Two identical seals keep a robot vacuum's dust well airtight against about 200 Pa of suction; 400,000 are needed a year. The opening is 92 × 41.4 mm with full round ends. One seal closes a 1.5 mm gap between the lid and the deck round the opening, and a skirt under the lid passes 0.4 mm inside the opening's edge; four small ribs on the skirt reach out to the edge and locate the lid. The other closes a 1.5 mm gap between the deck and the top of the well's wall, which is only 1.1 mm wide and starts at the same edge. At the fan's inlet this wall is open at the top over 24 mm, and there the seal lands on the top of the fan plate, which lies 1.1 to 2.8 mm outside the edge. On the deck, small posts stand at least 3.5 mm outside the edge; under it, two ribs behind the fan plate stand 2.9 mm outside. The lid is opened by hand every day, so each seal should push back with less than 5 N.

A low closing force over a long edge calls for soft foam rather than solid rubber. Polyurethane foam 2.2 mm thick is squeezed to 1.5 mm, by a third, where it presses with about 4 kPa. The ring's middle line is 239 mm long and its width 3.05 mm, so squeezed over its whole width it would push with 239 × 3.05 × 0.004 = 2.9 N. Neither ring reaches that: the lid's ring overhangs the opening by 0.3 mm and gives about 2.6 N, and the lower one bears on little more than the 1.1 mm wall and gives about 1.3 N. Both are under 5 N.

The ring starts 0.3 mm inside the opening's edge, just clear of the skirt, and ends 2.75 mm outside it. It therefore covers the whole of the 1.1 mm wall and, at the fan's inlet, 1.65 mm of the fan plate's top, with room for a ring stuck on slightly off centre, and stays clear of the posts. The ribs behind the fan plate are only 0.15 mm from the lower ring, and the skirt, which reaches down past this ring too, is as near on the inside. It must therefore be centred on the opening as it is stuck on; if it is 0.3 mm off, ribs or skirt dent the foam by 0.15 mm and the wall is still covered. The skirt's four ribs dent the soft foam by up to 0.3 mm, about as far as the edge, and so leave the sealing faces covered.

The shape is flat with no features, so a steel-rule die cuts it from self-adhesive strip. The adhesive replaces any groove or clip.

The part in build123d (millimetres):

```python
"""Gasket."""

from functools import cache
from build123d import *

CUT = Mode.SUBTRACT
WELL_L = 92
WELL_W = 41.4
GASKET_T = 2.2
GASKET_W = 3
GASKET_INSET = 0.3


def stadium(length, width, at=(0, 0), grow=0):
    with BuildSketch() as sketch, Locations(at):
        SlotOverall(length + 2 * grow, width + 2 * grow)
    return sketch.sketch


@cache
def make_gasket():
    with BuildPart() as gasket:
        extrude(stadium(WELL_L, WELL_W, grow=GASKET_W - GASKET_INSET + 0.05), GASKET_T)
        extrude(stadium(WELL_L, WELL_W, grow=-GASKET_INSET), GASKET_T, mode=CUT)
    return gasket.part


result = make_gasket()
```
